- Base of a drone's parachute canister. It seats the ejection spring and houses the release.
- Datum: deck surface, canister's axis.
- Deck: 4.5 mm holes on both axes, 49.5 from the centre; a 78 × 78 window in the middle, open to the air below.
- Canister tube: 120 outside, 117.6 bore, starts at z = 53; 3.4 mm side holes at z = 58, at 45° to the axes.
- Spring: 54 outside, 3.2 wire, seated at z = 53, pressing 183 N while cocked.
- Stem: 8 mm, on the axis, pulled up by the spring. A 2 mm release plate holds its head, top face at z = 47.2, and swings about x = −30.
- Servo: standard case 40.4 × 20, ears' undersides at z = 27.7, screw holes 49.5 × 10, shaft at x = −30, y = 0; the case runs from y = −10.1 to 30.3. Its lead leaves through the wall at z = 8, 70° from +x.
- Piston hub: lower end at z = 85. The piston's skirt, close to the tube's bore, ends at z = 64.5.
- Two 3 mm cords, at x = ±42, stop the piston. Air must follow it.
- −20 to 50 °C; 40 a year.

While cocked, the spring pushes the floor down and the stem pulls it up through the release plate, so the 183 N closes within this part. The plate bears on a boss under the floor with 0.3 mm of play. The boss's ring of about 119 mm², less the plate's slot, sees roughly 2 MPa.

The floor is 3 mm thick. A 14 mm guide rises from it to z = 84 round the stem, with six ribs out to the collar that centres the spring. Four posts hang down for the servo, and four more take M4 inserts at the deck. Printed PA12 gives all this in one piece with a 1.2 mm wall. The holes for the inserts are 5.6 mm wide, as a usual M4 heat-set insert needs. Holes of 5 mm would be 0.6 mm too tight, and the inserts would bulge or split the posts. At 5.6 mm, 2.2 mm of wall is left in the 10 mm posts.

A 10 mm spigot locates the tube. Six 16 mm holes let air in behind the piston, and two small ones pass the cords, knotted below. The risk is creep under a standing load at 50 °C, which needs a long test, as does the cords' snatch.

The model, in FreeCAD:

```python
"""Parachute drum. It hides the servo and the sear; its floor seats the spring, guides the stem and backs the sear against the stem's pull."""

import FreeCAD as App
import Part
from FreeCAD import Vector
from math import cos, radians, sin

PILOT_D = 2.4  # for tapping screws ST2.9 in PA12
INSERT_D = 5.6  # for heat-set inserts M4
BOSS_D = 8
LEAD_IN = 0.5
SERVO_L = 40.4
SERVO_W = 20
SERVO_UP = 10
SERVO_AXIS = 10.1
SERVO_EAR_T = 2.5
SERVO_MID = SERVO_AXIS - SERVO_L / 2
SERVO_HOLES = [(SERVO_MID + x, y) for x in (-24.75, 24.75) for y in (-5, 5)]
HORN_TOP = 17.5
CHUTE_D = 120
CHUTE_WALL = 1.2
CHUTE_SCREW_SQUARE = 70
CHUTE_BORE = CHUTE_D - 2 * CHUTE_WALL
DRUM_H, DRUM_FLOOR_T, DRUM_SPIGOT_H, DRUM_SCREW_ANGLES = 53, 3, 10, (45, 135, 225, 315)
DRUM_WAY_ANGLE, DRUM_WAY_Z = 70, 8
SEAR_R = 30
SEAR_T = 2
SEAR_PLAY = 0.3
SEAR_SERVO_Z = 27.7
SEAR_Z = SEAR_SERVO_Z + HORN_TOP
STEM_D = 8
SPRING_D = 54
SPRING_WIRE = 3.2
SPRING_L = 58
GUIDE_D = 14
DRUM_RIB_H = 24
RIB_T = 2
PISTON_HUB_L = 26
PISTON_Z = DRUM_H + SPRING_L
PISTON_HUB_Z = PISTON_Z - PISTON_HUB_L
CORD_D = 3
CORD_X = 42
UP, DOWN = Vector(0, 0, 1), Vector(0, 0, -1)


def polar(radius, angle):
    return radius * cos(radians(angle)), radius * sin(radians(angle))


def circle_of(diameter, count, first=0):
    return [polar(diameter / 2, first + 360 * k / count) for k in range(count)]


def outline(points, y=0):
    """A polygon of points (x, z), parallel to the XZ plane."""
    corners = [Vector(x, y, z) for x, z in points]
    return Part.Face(Part.makePolygon(corners + corners[:1]))


def rods(places, d, length, way=UP):
    """Cylinders that start at each place and go that way."""
    return [Part.makeCylinder(d / 2, length, place, way) for place in places]


def radial_rod(radius, angle, z, d, length):
    """A cylinder that goes from a radius towards the drum's axis."""
    return Part.makeCylinder(d / 2, length, Vector(*polar(radius, angle), z), Vector(*polar(-1, angle), 0))


CHUTE_SCREWS = [Vector(x, y, 0) for x, y in circle_of(CHUTE_SCREW_SQUARE * 2 ** 0.5, 4)]
DRUM_SCREW_Z = DRUM_H + DRUM_SPIGOT_H / 2

anvil = SEAR_Z + SEAR_T + SEAR_PLAY
under, r, spigot = DRUM_H - DRUM_FLOOR_T, CHUTE_BORE / 2, CHUTE_BORE / 2 - 0.15
seat, ears = SPRING_D / 2 - SPRING_WIRE - 0.5, SEAR_SERVO_Z + SERVO_EAR_T
spigot_top, seat_top, guide_top = DRUM_H + DRUM_SPIGOT_H, DRUM_H + 5, PISTON_HUB_Z - 1
guide, bore = GUIDE_D / 2, STEM_D / 2 + 0.3
servo = [Vector(-SEAR_R + y, -x, ears) for x, y in SERVO_HOLES]

body = outline([
    (r, 0), (CHUTE_D / 2, 0), (CHUTE_D / 2, DRUM_H), (spigot, DRUM_H),
    (spigot, spigot_top - LEAD_IN), (spigot - LEAD_IN, spigot_top), (spigot - 1.6, spigot_top), (spigot - 1.6, DRUM_H),
    (seat, DRUM_H), (seat, seat_top - LEAD_IN), (seat - LEAD_IN, seat_top), (seat - 1.6, seat_top), (seat - 1.6, DRUM_H),
    (guide, DRUM_H), (guide, guide_top - LEAD_IN), (guide - LEAD_IN, guide_top),
    (bore + 1, guide_top), (bore, guide_top - 1), (bore, anvil), (7.5, anvil), (7.5, under), (r, under),
]).revolve(Vector(0, 0, 0), UP, 360)

added = []
rib = outline([(guide - 1, DRUM_H - 1), (seat - 1, DRUM_H - 1), (seat - 1, DRUM_H + 4), (guide - 1, DRUM_H + DRUM_RIB_H)], -RIB_T / 2)
rib = rib.extrude(Vector(0, RIB_T, 0))
for k in range(6):
    added.append(rib.rotated(Vector(0, 0, 0), UP, 30 + 60 * k))
added += rods(CHUTE_SCREWS, BOSS_D + 2, 12)
web = Part.makeBox(r - CHUTE_SCREWS[0].x - 1.4, 2, under, Vector(CHUTE_SCREWS[0].x + 2, -1, 0))
for k in range(4):
    added.append(web.rotated(Vector(0, 0, 0), UP, 90 * k))
added += rods(servo, BOSS_D, under - ears)
added += [radial_rod(CHUTE_D / 2 - CHUTE_WALL - 0.6, a, DRUM_SCREW_Z, BOSS_D, 8) for a in DRUM_SCREW_ANGLES]
drum = body.multiFuse(added).removeSplitter()

removed = rods(CHUTE_SCREWS, INSERT_D, 12)
servo_l, servo_w, servo_h = SERVO_L + 0.6, SERVO_W + 0.6, 2 * SERVO_UP + 4
removed.append(Part.makeBox(servo_w, servo_l, servo_h,
                            Vector(-SEAR_R - servo_w / 2, -SERVO_MID - servo_l / 2, SEAR_SERVO_Z - servo_h / 2)))
removed += rods(servo, PILOT_D, 10)
removed += [radial_rod(CHUTE_D / 2, a, DRUM_SCREW_Z, PILOT_D, 12) for a in DRUM_SCREW_ANGLES]
removed += rods([Vector(*polar(CORD_X + 4, a), DRUM_H) for a in (-72, -24, 24, 72, 108, 156)], 16, DRUM_FLOOR_T, DOWN)  # air follows the piston through these
removed += rods([Vector(x, 0, DRUM_H) for x in (-CORD_X, CORD_X)], CORD_D + 0.4, DRUM_FLOOR_T, DOWN)
removed.append(radial_rod(r + 5, DRUM_WAY_ANGLE, DRUM_WAY_Z, 10, 10))  # the servo's lead
drum = drum.cut(removed).removeSplitter()

result = drum
Part.show(result)
```
